Four feet hold a full oil tank, about 50 kg, down on two frame rails; the tank's floor rests on the rails, so the feet only stop it lifting and shifting on rough ground. With the tank's upright wall and its floor level as datum, each foot is held by a vertical M8 bolt 25 mm out from the wall, on the centreline of a 40 mm wide rail. The tank's end is 23 mm to one side of that bolt. Allow 200 N of upward jolt at each foot, and room for a socket on the bolt. 160 a year, used outdoors.

A plain angle does the job: one leg on the tank's wall, one on the rail. It is laser-cut from 3 mm S235 and bent once on the brake, so it needs no tooling of its own.

The bolt is 22 mm from the wall leg's inner face. A 200 N jolt bends the foot there with 200 × 22 / 69 mm³ = 64 MPa.

- **Width:** 46 mm, so one side is flush with the tank's end.
- **Upright leg:** 48 mm, for long welds that spread the pull over thin tank sheet.
- **Flat leg:** 40 mm, with a 9 mm hole at 25 mm. That leaves 15 mm to the outer edge and room for a socket beside the 4 mm inside bend.

The part in OpenSCAD (millimetres):

```openscad
// Tank foot.

$fn = 96;

CLEAR_8 = 9;  // M8 clearance hole
TANK_BEND = 4;
FOOT_W = 46;
FOOT_H = 48;
FOOT_L = 40;
FOOT_HOLE = 25;
FOOT_T = 3;
eps = 0.01;

function arc(c, r, from, to, n = $fn / 4) =
    [for (i = [0 : n]) let (a = from + (to - from) * i / n) c + r * [cos(a), sin(a)]];

// Side view of a right-angle bend: outer corner at the origin, legs along +x and +y.
module angle_section(leg, rise, t, radius) {
    centre = [radius + t, radius + t];
    polygon(concat(
        [[leg, 0], [leg, t]],
        arc(centre, radius, 270, 180),
        [[t, rise], [0, rise]],
        arc(centre, radius + t, 180, 270)
    ));
}

module foot() {
    difference() {
        rotate([90, 0, 90])
            linear_extrude(height = FOOT_W, center = true)
                angle_section(FOOT_L, FOOT_H, FOOT_T, TANK_BEND);
        translate([0, FOOT_HOLE, -eps])
            cylinder(h = FOOT_T + 2 * eps, d = CLEAR_8);
    }
}

foot();
```
